A heavy machine tool and its tool store stand on levelling screws. Each screw needs something between its tip and the concrete floor.

- The screw is M24 with a flat end. At nominal level its tip is 45 mm above the floor.
- The underside of the machine's foot is 60 mm above the floor.
- An anchor bolt stands beside most of the screws, so nothing may lie more than 90 mm from the screw's axis.
- Load: machine and work weigh 28 t on 18 screws, 15.3 kN each on average. Allow three times that, 46 kN, for uneven settling. The M24 anchor beside a screw pulls the foot down on it as well: tightened to 300 N m, the upper end for its size, by about 300 / (0.2 x 0.024) = 63 kN. Together that is 109 kN.
- The tip must not wander sideways while it is turned.
- The part is grouted in place, among coolant and chips.
- 720 a year.

The block only has to spread a load and keep the screw in place, so it is a sawn length of S235 flat bar, 120 x 80 x 50 mm, with one milled seat.

The footprint puts 109,000 / 9,600 = 11.4 MPa on the concrete, below the 14 MPa that C25/30 is designed for. Its corners are 72 mm from the screw's axis, clear of the anchor. The 50 mm height leaves 10 mm under the machine's foot.

The seat is 25 mm across and 5 mm deep. That brings its floor to the required 45 mm and leaves the M24 tip 0.5 mm all round, so the screw turns freely but cannot walk off. The screw's end is chamfered, so it bears on its thread's core, 324 mm². Under it the pressure is 109,000 / 324 = 336 MPa. That is above the steel's yield, 215 MPa at this thickness, so the tip may leave a slight mark; but a flat tip sinks into thick steel only at about 2.8 times the yield, 600 MPa, so mild steel needs no hardening. At 720 a year, one saw cut and one short milling step keep it cheap.

The model, in build123d:

```python
"""Levelling block."""

from build123d import *

LEVEL_BLOCK = (120, 80, 50)
LEVEL_SEAT = 25
LEVEL_DIMPLE = 5
UP, DOWN, LEFT, RIGHT, FRONT, BACK = (Vector(v) for v in ((0, 0, 1), (0, 0, -1), (-1, 0, 0), (1, 0, 0), (0, -1, 0), (0, 1, 0)))
CUT = Mode.SUBTRACT


def about(middle, size):
    return middle - size / 2, middle + size / 2


def slab(x, y, z, mode=Mode.ADD):
    with Locations((min(x), min(y), min(z))):
        return Box(abs(x[1] - x[0]), abs(y[1] - y[0]), abs(z[1] - z[0]), align=Align.MIN, mode=mode)


def rod(d, at, way, length, mode=Mode.ADD):
    with Locations(Plane(at, z_dir=way).location):
        return Cylinder(d / 2, length, align=(Align.CENTER, Align.CENTER, Align.MIN), mode=mode)


with BuildPart() as block:
    slab(about(0, LEVEL_BLOCK[0]), about(0, LEVEL_BLOCK[1]), (0, LEVEL_BLOCK[2]))
    rod(LEVEL_SEAT, (0, 0, LEVEL_BLOCK[2]), DOWN, LEVEL_DIMPLE, CUT)

result = block.part
```
